Polar datum: the centre of the arc on which a robot's curved door slides. Zero degrees is the door's middle.
- Bolts to each side edge of the door and drives it through 15 degrees.
- Pinion: module 1.5, 20 teeth, 20 degree pressure angle, axis at radius 997.5 mm, inside the arc. It travels from -7.5 to +7.5 degrees along this part.
- The door floats 0.4 mm radially.
- Two roller pins with 7 mm spigots at radius 1,030 mm, ±6.2 degrees.
- One side also holds a 10 mm magnet at radius 1,030 mm, 0 degrees.
- On the other side an 8 mm lock bolt springs out below the lower end, centred at -9.5 degrees, and must stop a 300 N pull.
- Tooth load: up to 80 N.
- Between door edge and roller track there is 6.5 mm.
- 6,000 a year, unlubricated.

The pinion's axis lies inside the arc, so this is a piece of an internal gear: 997.5 + 15 = 1,012.5 mm pitch radius, or 1,350 teeth at module 1.5. At that size the tooth flanks are practically straight, and a laser cuts them directly. A moulded sector about 326 mm long could vary by 0.2 %, or 0.65 mm, which would upset the pitch.

It is 4 mm S235. One tooth takes 80 N at roughly 80/(4 x 1.5 x 0.45) = 30 MPa. There are 65 full teeth, more than the 56 that 15 degrees uses. They are cut 2.175 mm beyond the pitch circle, so 0.675 mm is left beyond the pinion's tips for the door's float.

The lower end runs on as a plain tail, whose edge stops 1 mm above the bolt. Holes of 7.1 mm locate the pins and one of 10.2 mm the magnet. Both sides use the same flat piece. It is zinc plated.

The part in CadQuery (millimetres):

```python
"""Sector. A piece of an internal gear of 1350 teeth, whose flanks are straight at that size. Its plain tail stands on the latch's bolt."""

import math
import cadquery as cq

SIDES = (1, -1)
DOOR_MID = 18.2
ROLLER_R = 1030
ROLLER_ANGLE = 6.2
PIN_SPIGOT = 7
MODULE = 1.5
SECTOR_TEETH = 1350
SECTOR_T = 4
SECTOR_R = MODULE * SECTOR_TEETH / 2
DOOR_MAGNET = (10, 12)
LATCH_ANGLE = 8.7
BOLT_W = 8
BOLT_PLAY = 1


def polar(radius, angle):
    return radius * math.cos(math.radians(angle)), radius * math.sin(math.radians(angle))


ROLLER_POINTS = [polar(ROLLER_R, s * ROLLER_ANGLE) for s in SIDES]
PRESSURE_ANGLE, BACKLASH, DEDENDUM = 20, 0.5, 1.45 * MODULE  # 0.68 of room in the mesh, where the door floats 0.4 on its rollers

pitch, slope, back = 360 / SECTOR_TEETH, math.tan(math.radians(PRESSURE_ANGLE)), ROLLER_R + 16
half = math.pi * MODULE / 4 - BACKLASH / 4
tooth = [(SECTOR_R + h, s * (half + h * slope)) for h, s in ((DEDENDUM, -1), (-MODULE, -1), (-MODULE, 1), (DEDENDUM, 1))]
teeth = [polar(r, k * pitch + math.degrees(u / r)) for k in range(-33, 33) for r, u in tooth][2:]
end, tail, tip = 32.4 * pitch, LATCH_ANGLE - DOOR_MID + math.degrees((BOLT_W / 2 + BOLT_PLAY) / SECTOR_R), SECTOR_R - MODULE

sector = (
    cq.Workplane("YZ")
    .polyline([polar(back, tail), polar(tip, tail), *teeth, polar(back, end)])
    .threePointArc((back, 0), polar(back, tail))
    .close()
    .pushPoints(ROLLER_POINTS)
    .circle((PIN_SPIGOT + 0.1) / 2)
    .pushPoints([(ROLLER_R, 0)])
    .circle((DOOR_MAGNET[0] + 0.2) / 2)
    .extrude(SECTOR_T / 2, both=True)
)

result = sector
```
